- Trips an inductive M12 limit switch as a gantry carriage nears the end of its travel.
- Datum: the lower edge of the carriage plate's side face, which is 20 mm high with 1 mm chamfers.
- The switch points up. Its axis passes 37 mm outside that face, and its bracket's top lies 60 mm below the datum.
- The switch can trip up to 74 mm before the hard end of travel. It must stay covered to that end, over its full 12 mm width.
- Only its own inertia loads it, at 2 m/s² and in rare buffer stops.
- The target must be magnetic steel and withstand a dry factory hall.
- 200 a year.

An inductive switch wants a flat steel target, and this one also has to drop from the plate's side down to the switch. One bend does both: 3 mm S355 sheet, laser cut, folded with a 3 mm inside radius and zinc plated.

- Length along travel is 80 mm. At the hard end the flag's edge is 74 mm past the switch's axis. The remaining 6 mm cover the other half of its face.
- The blade reaches 48 mm out from the plate, and the switch's face ends at 37 + 6 = 43 mm.
- The upright leg is 50 mm. It ends 1 mm below the plate's top and holds the blade's underside 31 mm below the datum. That leaves 29 mm above the bracket for the switch and its nut.
- Two 5.5 mm holes, 56 mm apart, take M5 screws 9 mm above the datum.

CAD program (CadQuery, mm):

```python
"""X flag. As fitted, x points up, y along the travel and z out from the plate's side face; the brief's datum lies at x = 31, z = 0."""

import cadquery as cq

CLEAR = {4: 4.5, 5: 5.5, 6: 6.6, 8: 9, 10: 11, 12: 13.5}
SHEET, BEND_R = 3, 3
X_FLAG = (50, 48, 80)
X_FLAG_HOLES = [(40, -28), (40, 28)]


def angle_bracket(fixed, free, width, holes, m, corner):
    return (
        cq.Workplane("XZ")
        .polyline([(0, 0), (fixed, 0), (fixed, SHEET), (SHEET, SHEET), (SHEET, free), (0, free)])
        .close()
        .extrude(width / 2, both=True)
        .edges(cq.selectors.NearestToPointSelector((SHEET, 0, SHEET)))
        .fillet(BEND_R)
        .edges("<X and <Z")
        .fillet(BEND_R + SHEET)
        .edges("|X and >Z")
        .fillet(corner)
        .copyWorkplane(cq.Workplane("XY", origin=(0, 0, SHEET)))
        .pushPoints(holes)
        .hole(CLEAR[m])
    )


result = angle_bracket(*X_FLAG, X_FLAG_HOLES, 5, 2)
```
